This part carries one hip of a 35 kg running robot and half of its waist. Two stand face to face on the centre plane, so we need 80 a year.

Datum: hip axis at the centre plane; x forward, y outward, z up.
- Hip drive: 90 mm diameter, 57 long, on the y axis. Its case front is at y = 58.5, with six M4 threads on an 84 mm circle. The 66 mm output flange turns inside that circle.
- The leg's first link swings past with its face at y = 63.
- Waist deck: a 112 mm disc lying at z = 110, with M4 screws at x = ±35, y = 35. Its drive, 80 mm in diameter, hangs down to z = 58.
- Blower, 40 x 40 x 10, upright on the front at x = 46, centred on y = 0, z = 50.5. It blows downward, and has one M3 screw in this half, at y = 16, z = 34.5. Air and cable plugs must pass between the drives.
- Inertial unit: one screw at x = 46, y = 13, z = 86.
- Side cover: two M3 screws at x = ±29, z = 52, on the face at y = 46.
- Back shell: one M3 screw at x = -46, y = 13, z = 86.

Peak loads: 120 N m about y, 120 N m about x, and 1 kN upward.

The hip drive's moments have to reach the opposite half and the deck with little flex, so I mill a sleeve and a box in one piece from 7075-T6. At 80 a year no casting tool pays.

The sleeve is 98 mm outside on a 90.04 mm bore, a 4 mm wall. The drive is held by its front face against a 4 mm plate. That plate ends at y = 62.5, only 0.5 mm from the swinging link, so its screws must be countersunk.

Above, the box is 92 mm wide with an 82 mm bore round the waist drive. That leaves 5 mm walls and 1 mm of air.

The joint flange is 8 mm thick. Clearance holes and a dowel lie on one side, threads and the dowel's hole on the other. The same part turned half round therefore fits itself, and serves both sides. A window from z = 38 to 69 lets plugs and air between the drives; the blower covers it in front.

The model, in build123d:

```python
"""Pelvis half. Two of these, face to face, hold the hip pitch drives back to back and the waist drive above them."""

import math
from types import SimpleNamespace
from build123d import *

X, Y, Z = Vector(1, 0, 0), Vector(0, 1, 0), Vector(0, 0, 1)
CUT = Mode.SUBTRACT
FACE = -0.5  # the front face of the case
ROTOR_BEARING_W = 4
POST = 2.7
LIP, WAVE = 0.7, 0.5  # the lip behind each rotor bearing; the wave washer that preloads them, as fitted
PLAY = 0.04
PRESS = 0.02
CLEARANCE = {2: 2.2, 2.5: 2.9, 3: 3.4, 4: 4.5, 5: 5.5, 6: 6.6}


def stage(module, sun, ring, planets, face):
    """A planetary stage from its numbers of teeth; sun and ring become pitch diameters."""
    return SimpleNamespace(sun=module * sun, ring=module * ring, planets=planets, face=face, ratio=1 + ring / sun)


def drive_size(**sizes):
    """A drive's sizes, with the levels that follow from them."""
    d = SimpleNamespace(**{"tail": sizes["d"], "top": -3.5, "race": sum(sizes["roller"][:2]) / 2} | sizes)
    d.ratio = round(d.fast.ratio * d.slow.ratio, 1)
    d.nested = d.fast.ring < d.gap  # the input stage lies inside the rotor
    d.bolted = d.roller[1] == d.d  # the crossed roller's outer ring has screw holes of its own, and needs no cap
    d.body = d.stator if d.bolted else d.roller[1]  # the pilots of the ring gear
    d.bearing_foot = d.top - d.roller[2]
    d.slow_top = d.bearing_foot - 1.2
    d.fast_top = d.slow_top - d.slow.face - 1.5
    d.gear_floor = d.fast_top - d.fast.face - 0.4
    d.shoulder = d.fast_top - 0.5 if d.nested else d.gear_floor - 1.4
    d.iron_top = d.shoulder - d.turns - 0.4
    d.iron_foot = d.iron_top - d.stack
    d.wall_back = d.iron_foot - d.turns - 2
    d.board = d.wall_back - POST
    d.front, d.rear = d.gear_floor - LIP - WAVE, d.wall_back + LIP + ROTOR_BEARING_W  # tops of the rotor's bearings
    d.web = (d.rear + 0.5, d.front - ROTOR_BEARING_W - 0.6)
    d.rim = (d.shoulder + 1.4, d.bearing_foot) if d.bolted else (d.bearing_foot - 3, d.bearing_foot - 1)  # the ring gear's flange
    d.pin = sum(d.web) / 2
    d.shaft = min(d.fast.sun, d.rotor_bearing[0] - 1.8)
    d.flange = d.race - 2
    d.board_hole = d.magnet[1] + 1
    return d


BIG_BOARD = dict(board_d=67.5, posts=[(-23, 17), (23, -17)], phases=(30.5, 19, 1.5), sockets=[25], ways=8, pigtail=(-28, -15), window=23, pad=(13, 20, 26), limb="Leg", wiper=(15, 23),
                 turns=2, dowel=(4, 14), joint=-5.5)
LARGE = drive_size(name="Large", d=90, length=57, mount=(84, 6, 4), output=(50, 8, 5), pilot=35, roller=(60, 76, 8), stator=75, gap=58, stack=18, chamber=76,
                   fast=stage(0.4, 33, 117, 3, 6), slow=stage(0.8, 21, 87, 4, 8), ties=(82, 12, 3), tie=(20, FACE), key=(3, 10),
                   rotor_bearing=(15, 21), tube=(10, 8.4), magnet=(12, 18), code_disc=28, **BIG_BOARD)
MEDIUM = drive_size(name="Medium", d=80, length=54, mount=(74, 6, 4), output=(40, 6, 4), pilot=28, roller=(47, 80, 10), race=59, top=-2.5, stator=68, gap=53, stack=15, chamber=68,
                    fast=stage(0.4, 39, 105, 3, 4), slow=stage(0.5, 31, 133, 4, 7), ties=(74, 12, 3), tie=(25, -4), key=(3, 16),
                    rotor_bearing=(17, 23), tube=(12, 10.5), magnet=(14, 18), code_disc=27, **BIG_BOARD)
PITCH = {2: 0.4, 2.5: 0.45, 3: 0.5, 4: 0.7, 5: 0.8, 6: 1}
PITCH_Y = 59
WAIST_TOP = 112
MOUNT = 4
PELVIS_BOLTS, DECK_BOLT, IMU_BOLT = [(47, -26), (52.7, 4)], 35, (13, 86)
PELVIS_DOWEL, PELVIS_WINDOW = (50, -11), (19, 38, 69)  # x and z; half width, foot and top
BLOWER = (40, 10)
BLOWER_BOLTS = [(16, -16), (16, 16)]
PELVIS_SIDE_BOLTS = [(-29, 52), (29, 52)]


def rod(d, a, b):
    """A round bar from a to b."""
    a, b = Vector(a), Vector(b)
    return Solid.make_cylinder(d / 2, (b - a).length, Plane(a, z_dir=b - a))


def outline(*points):
    """A flat face through the corners; a third number rounds that corner."""
    face = Face(Wire.make_polygon([(p[0], p[1]) for p in points]))
    for p in points:
        if len(p) > 2:
            face = face.fillet_2d(p[2], [face.vertices().sort_by_distance((p[0], p[1], 0))[0]])
    return face


def both(*points):
    """A face symmetric about its upright axis, from the corners of its right half."""
    return outline(*points, *((-p[0], *p[1:]) for p in points[::-1] if p[0]))


def prism(face, axis, start, end, mode=Mode.ADD):
    """Extrudes a face drawn in (y, z) along X, in (x, z) along Y or in (x, y) along Z."""
    plane = Plane.YZ if axis == X else Plane.XZ if axis == Y else Plane.XY
    return extrude(face.moved(Pos(axis * start) * Location(plane)), end - start, dir=axis, mode=mode)


def facing(point, way, window):
    """The place whose Z axis is `way` and whose X axis is `window`."""
    return Location(Plane(point, window, way))


def bolt_circle(pattern, z=0.0, turn=0.5):
    """Places on a bolt circle; the X axis lies between two of them."""
    return [Rot(0, 0, 360 * (k + turn) / pattern[1]) * Pos(pattern[0] / 2, 0, z) for k in range(pattern[1])]


def drilled(places, d, depth):
    """Holes that run down Z from each place."""
    add([rod(d, (0, 0, 0), (0, 0, -depth)).moved(p) for p in places], mode=CUT)


def tapped(places, m, depth):
    """Blind threads, with the tap drill's hole running on under them."""
    drilled(places, m, depth)
    drilled(places, m - PITCH[m], depth + 2 * PITCH[m])


def sunk(places, m, depth, access=0.01):
    """Countersunk clearance holes for ISO 10642 heads, with a way for the head above them."""
    head, hole = 1.12 * m, CLEARANCE[m] / 2
    section = Face(Wire.make_polygon([(0, 0, access), (head, 0, access), (head, 0, 0), (hole, 0, hole - head), (hole, 0, -depth), (0, 0, -depth)]))
    add([Solid.revolve(section, 360, Axis.Z).moved(p) for p in places], mode=CUT)


PITCH_DRIVE = facing((0, PITCH_Y, 0), Y, Z)
HIP_BLOWER = facing((46 + BLOWER[1], 0, 50.5), -X, -Z)


def face_seat(d, at, sleeve, access=0.01):
    """Where a frame carries a drive by its front face: a sleeve or recess round it, and a plate with countersunk screws."""
    drilled([at * Pos(0, 0, FACE)], d.d + PLAY, sleeve)
    drilled([at * Pos(0, 0, FACE + MOUNT + access)], d.flange + 2, MOUNT + access)
    sunk([at * p for p in bolt_circle(d.mount, FACE + MOUNT)], d.mount[2], MOUNT, access)


def blended(beam, radius, centre, blend):
    """A beam's face run into a disc, with the hollow corners rounded."""
    with BuildSketch(mode=Mode.PRIVATE) as sketch:
        add(beam if beam.normal_at().Z > 0 else -beam)
        with Locations(Pos(*centre) * Rot(0, 0, -90)):
            Circle(radius)
        fillet([v for v in sketch.vertices() if abs(math.dist((v.X, v.Y), centre) - radius) < 0.01 and v.Y > centre[1]], blend)
    return sketch.face()


top = WAIST_TOP - 2
with BuildPart() as part:
    prism(blended(both((46, 60), (46, 0)), 49, (0, 0), 20), Y, 0, 46)
    add(rod(98, (0, 0, 0), (0, PITCH_Y + FACE + MOUNT, 0)))
    prism(outline((-46, 0), (46, 0), (46, 46, 14), (-46, 46, 14)), Z, 60, top)
    prism(both((0, -42), (48, -33, 5), (54, -22, 5), (57.5, 10, 5), (46, 17, 8.5), (46, 26), (0, 26)), Y, 0, 8)  # the flange ends well below the blower's outlet
    face_seat(LARGE, PITCH_DRIVE, 60)
    drilled([Pos(0, 0, top)], MEDIUM.d + 2, top - 52)
    half, sill, lintel = PELVIS_WINDOW
    prism(both((half, sill, 6), (half, lintel, 11)), X, -60, 60, CUT)  # behind, for the plugs and the cooling air; in front, the blower covers it
    for x, z in PELVIS_BOLTS:
        drilled([facing((x, 8, z), Y, X)], CLEARANCE[4], 8)
        drilled([facing((-x, 8, z), Y, X)], 4, 8)
    drilled([facing((PELVIS_DOWEL[0], 0, PELVIS_DOWEL[1]), -Y, X)], 5 - PRESS, 5)
    drilled([facing((-PELVIS_DOWEL[0], 0, PELVIS_DOWEL[1]), -Y, X)], 5.02, 5.4)
    tapped([facing((46 * way, BLOWER_BOLTS[1][1], HIP_BLOWER.position.Z - BLOWER_BOLTS[1][0]), X * way, Z) for way in (1, -1)], 3, 7)
    drilled([facing((46 * way, IMU_BOLT[0], IMU_BOLT[1]), X * way, Z) for way in (1, -1)], 3, 9)
    tapped([facing((x, 46, z), Y, X) for x, z in PELVIS_SIDE_BOLTS], 3, 7)
    tapped([Pos(s * DECK_BOLT, DECK_BOLT, top) for s in (1, -1)], 4, 10)

result = part.part
```
